When a vacuum robot stops, or its bin is carried to the waste, dust must not fall back out of the inlet. A flap inside the bin shall close it; the air stream alone opens it.

Datum: the hinge axis, horizontal, centred over the inlet.

- Inlet: 84 mm wide and 12 mm high, its upper edge 1.4 mm below the axis.
- The wall round it is 1.2 mm ahead of the axis at its level, and leans in to 1.05 mm at 15 mm below.
- Hinge: two lugs on the bin, their inner faces about 89 mm apart and each about 1.5 mm thick, with seats 2.16 mm across, open at the top through mouths 1.94 mm wide.
- Swing: 80° inward. The filter tray's underside is 2.1 mm above the axis.
- No spring; the bin stands upright in use.
- Dry dust and hair; rinsed now and then.
- 50,000 a year.

With no spring, weight has to do the closing, so the flap's mass must hang behind its hinge. It is a shallow ABS tray, injection moulded, with its open side toward the inlet. The 1.3 mm skin lies at the back, and only a narrow rim, 1.2 mm wide, reaches forward to the wall. The centre of mass ends up about 0.8 mm behind the axis, which swings the flap shut. At about 2.4 g, a few pascals are enough to lift it off.

It measures 88 × 15.4 mm and overlaps the inlet by 2 mm at the sides and below. The rim's face is 1.02 mm ahead of the axis, so it meets the leaning wall at its lower edge.

The back stands only 1.7 mm behind the axis. Swung up by 80°, it still passes under the filter tray.

A 2 mm rod along the top edge is moulded on, and its ends snap down into the lugs.

The part in CadQuery (millimetres):

```python
"""Inlet flap. The air lifts it; it is dished rearward, so its weight shuts the inlet. z = 0 is the plane of its pins, which lie on the x axis; y points down, z into the bin, and the inlet's middle is at x = -2."""

import cadquery as cq

THROAT = (-44, 40, 27, 39)
BIN_FRONT = 81.8
BIN_WALL = 2
FLAP_AXIS = (85.3, 40.4)
FLAP_PIN = 2
FLAP_LAP = 2

FLAP_X = (THROAT[0] - FLAP_LAP, THROAT[1] + FLAP_LAP)
FLAP_LUGS = (FLAP_X[0] - 1.4, FLAP_X[1] + 1.4)

drop, seat = FLAP_AXIS[1] - THROAT[2] + FLAP_LAP, FLAP_AXIS[0] - BIN_FRONT - BIN_WALL - 0.48
width = FLAP_X[1] - FLAP_X[0]

flap = (
    cq.Workplane("XY", origin=(FLAP_X[0], 0, -seat))
    .box(width, drop, seat + 1.7, centered=False)
    .edges("|Z")
    .fillet(1)
)
dish = cq.Workplane("XY", origin=(FLAP_X[0] + 1.2, 1.2, -seat)).box(
    width - 2.4, drop - 2.4, seat + 0.4, centered=False
)
pin = (
    cq.Workplane("YZ", origin=(FLAP_LUGS[0] - 1, 0, 0))
    .circle(FLAP_PIN / 2)
    .extrude(FLAP_LUGS[1] - FLAP_LUGS[0] + 2)
)

result = flap.cut(dish).union(pin)
```
